This wheel receives the first belt of a two-stage drive and turns an 8 mm shaft. Heights are from the top of the shaft's upper bearing, in mm.

- Belt: 3GT, 3 mm pitch, 9 wide, centred at -1.8. The motor's pulley has 20 teeth and flanges; the reduction is 3.2:1. Peak pull is 87 N, or 2.7 N·m.
- The bearing lies from -6 to 0 and should take the belt's pull without a tilting lever. Its 22 mm outer flange stands still up to 0.
- A housing stands below, up to -1.5, within 21.5 of the axis.
- The second belt's large pulley turns beside the housing, up to -7.9, from about 21 off the axis outward.
- The shaft has a 2 x 2 x 10 key and ends at 11.5, with a screw and washer.
- The housing's four M4 screws, about 22 from the axis, must stay reachable with a 3 mm key.
- Above 4.6, only a 16 mm circle is free once the lift drive is on. It is fitted after the housing's screws are tight.
- 1,500 a year are needed.

The ratio gives 20 × 3.2 = 64 teeth. The wheel is turned from 6061 pulley bar, which comes with the teeth cut.

A flat wheel on top of the bearing would put the belt above it and tilt the shaft. This one is dished: its toothed rim reaches down round the housing, from 3.2 to -6.8 mm, so the belt's middle lies within the bearing's width. The dish is 52 mm across inside and clears the housing by 4.5 mm. The rim ends 1.1 mm above the second belt's pulley.

The web is 2.5 mm thick. A boss 10.5 mm across and 0.7 mm high bears on the inner ring alone and lifts the web off the fixed flange. The hub, 13 mm across, rises to 12 mm. It stands 0.5 mm proud of the shaft, so the end screw clamps it.

At peak the key presses on its slot with 2.7/0.004 = 675 N, about 105 MPa over 8 x 0.8 mm, which 6061-T6 takes. Turning the wheel brings one of six 6 mm holes over each housing screw. The key gets there only while the lift drive is off.

CAD program (FreeCAD, mm):

```python
"""Countershaft wheel."""

import math
import FreeCAD as App
import Part
from FreeCAD import Vector

LEAD_IN = 0.5
FLOOR_Z = 206  # where the housing stands; this, BEARINGS_Z, WHEEL_Z and the belt's z are heights in the whole machine, while the wheel's own z = 0 is the bearing's top
ROLL_BELT_1 = dict(width=9, teeth=77, small=20, large=64, z=235.2)
BELT_PITCH = 3
BELT_LAND = 0.38
GROOVE_DEPTH, GROOVE_ROOT_R, GROOVE_TIP_R, GROOVE_FLANK = 1.14, 0.85, 0.25, 10  # 3GT
MOTOR_FACE = 10
COUNTER_D = 8
COUNTER_HEAD_D = 10.5
PINION_L = 19
BEARING_W = 6
BEARINGS_Z = [FLOOR_Z, FLOOR_Z + BEARING_W + PINION_L]
WHEEL_Z, WHEEL_HUB_D, WHEEL_HUB_L, WHEEL_ROOM_D, WHEEL_WEB, WHEEL_CIRCLE, WHEEL_HOLE_D = BEARINGS_Z[1] + BEARING_W, 13, 12, 52, 2.5, 43, 6
KEY_W = 2
KEY_OUT = 1


def tan(degrees):
    return math.tan(math.radians(degrees))


def polar(radius, angle, centre=(0, 0)):
    return centre[0] + radius * math.cos(math.radians(angle)), centre[1] + radius * math.sin(math.radians(angle))


def bolt_circle(diameter, count, start=0, centre=(0, 0)):
    return [polar(diameter / 2, start + 360 * k / count, centre) for k in range(count)]


def block(x, y, z):
    """A box between the limits x, y and z."""
    return Part.makeBox(x[1] - x[0], y[1] - y[0], z[1] - z[0], Vector(x[0], y[0], z[0]))


def chamfered(profile):
    """The corners of a turned profile of (r, z) or (r, z, chamfer)."""
    corners = []
    for before, point, after in zip(profile[-1:] + profile[:-1], profile, profile[1:] + profile[:1]):
        for other in (before, after) if len(point) > 2 else ():
            share = point[2] / math.dist(point[:2], other[:2])
            corners.append(tuple(p + (o - p) * share for p, o in zip(point[:2], other[:2])))
        if len(point) == 2:
            corners.append(point)
    return corners


def half_section(profile):
    points = [Vector(r, 0, z) for r, z in chamfered(profile)]
    return Part.Face(Part.makePolygon(points + points[:1]))


def pitch_radius(belt, wheel):
    return belt[wheel] * BELT_PITCH / (2 * math.pi)


def tip_radius(belt, wheel):
    return pitch_radius(belt, wheel) - BELT_LAND


def tooth_edges(place):
    """One pitch of the 3GT form, as lines (two points) and arcs (three): tip radius, flank, root, flank, tip radius, land.

    place(s, out) gives the point s along the cords from the groove's middle, and out from them.
    """
    root = polar(GROOVE_ROOT_R, -GROOVE_FLANK, (0, GROOVE_ROOT_R - GROOVE_DEPTH))
    rise = GROOVE_TIP_R * (math.sin(math.radians(GROOVE_FLANK)) - 1)
    flank = root[0] + (rise - root[1]) * tan(GROOVE_FLANK), rise
    centre = polar(GROOVE_TIP_R, -GROOVE_FLANK, flank)
    tip = [flank, polar(GROOVE_TIP_R, 135 - GROOVE_FLANK / 2, centre), (centre[0], 0)]

    def other(points):
        return [(-s, out) for s, out in points[::-1]]

    edges = [other(tip), other([root, flank]), [*other([root]), (0, -GROOVE_DEPTH), root], [root, flank], tip, [tip[2], (BELT_PITCH / 2, 0), (BELT_PITCH - centre[0], 0)]]
    return [[place(s, out - BELT_LAND) for s, out in edge] for edge in edges]


def toothed_wire(edges, z):
    shapes = []
    for edge in edges:
        points = [Vector(x, y, z) for x, y in edge]
        curve = Part.LineSegment(*points) if len(points) == 2 else Part.Arc(*points)
        shapes.append(curve.toShape())
    return Part.Wire(shapes)


def pulley_edges(belt, wheel, turn=0):
    """The whole rim, with a groove at this angle."""
    r = pitch_radius(belt, wheel)
    return [edge for k in range(belt[wheel]) for edge in tooth_edges(lambda s, out: polar(r + out, turn + math.degrees((k * BELT_PITCH + s) / r)))]


def toothed_bar(belt, wheel, low, high, turn=0):
    return Part.Face(toothed_wire(pulley_edges(belt, wheel, turn), low)).extrude(Vector(0, 0, high - low))


WHEEL_RIM = tip_radius(ROLL_BELT_1, "large") + 0.5
WHEEL_FACE = [ROLL_BELT_1["z"] - WHEEL_Z + s * MOTOR_FACE / 2 for s in (-1, 1)]
WHEEL_FLOOR, WHEEL_BORE_R = WHEEL_FACE[1] - WHEEL_WEB, COUNTER_D / 2 + 0.01
WHEEL_PROFILE = [
    (WHEEL_BORE_R, 0, 0.3), (COUNTER_HEAD_D / 2, 0), (COUNTER_HEAD_D / 2, WHEEL_FLOOR), (WHEEL_ROOM_D / 2, WHEEL_FLOOR), (WHEEL_ROOM_D / 2, WHEEL_FACE[0], LEAD_IN),
    (WHEEL_RIM, WHEEL_FACE[0]), (WHEEL_RIM, WHEEL_FACE[1]), (WHEEL_HUB_D / 2, WHEEL_FACE[1]), (WHEEL_HUB_D / 2, WHEEL_HUB_L, 0.3), (WHEEL_BORE_R, WHEEL_HUB_L, 0.3)]


def keyway(bore, width, out, low, high):
    return block((0, bore / 2 + out), (-width / 2, width / 2), (low, high))


def make_countershaft_wheel():
    """Dished over the upper bearing, so that its belt pulls in the bearing's plane; a key reaches the housing's screws through its holes."""
    bar = toothed_bar(ROLL_BELT_1, "large", WHEEL_FACE[0] - 1, WHEEL_HUB_L + 1)
    turned = half_section(WHEEL_PROFILE).revolve(Vector(0, 0, 0), Vector(0, 0, 1), 360)
    wheel = bar.common(turned)
    for x, y in bolt_circle(WHEEL_CIRCLE, 6):
        wheel = wheel.cut(Part.makeCylinder(WHEEL_HOLE_D / 2, WHEEL_WEB, Vector(x, y, WHEEL_FLOOR)))
    wheel = wheel.cut(keyway(COUNTER_D, KEY_W, KEY_OUT, 0, WHEEL_HUB_L))
    return wheel.removeSplitter()


result = make_countershaft_wheel()
Part.show(result)
```
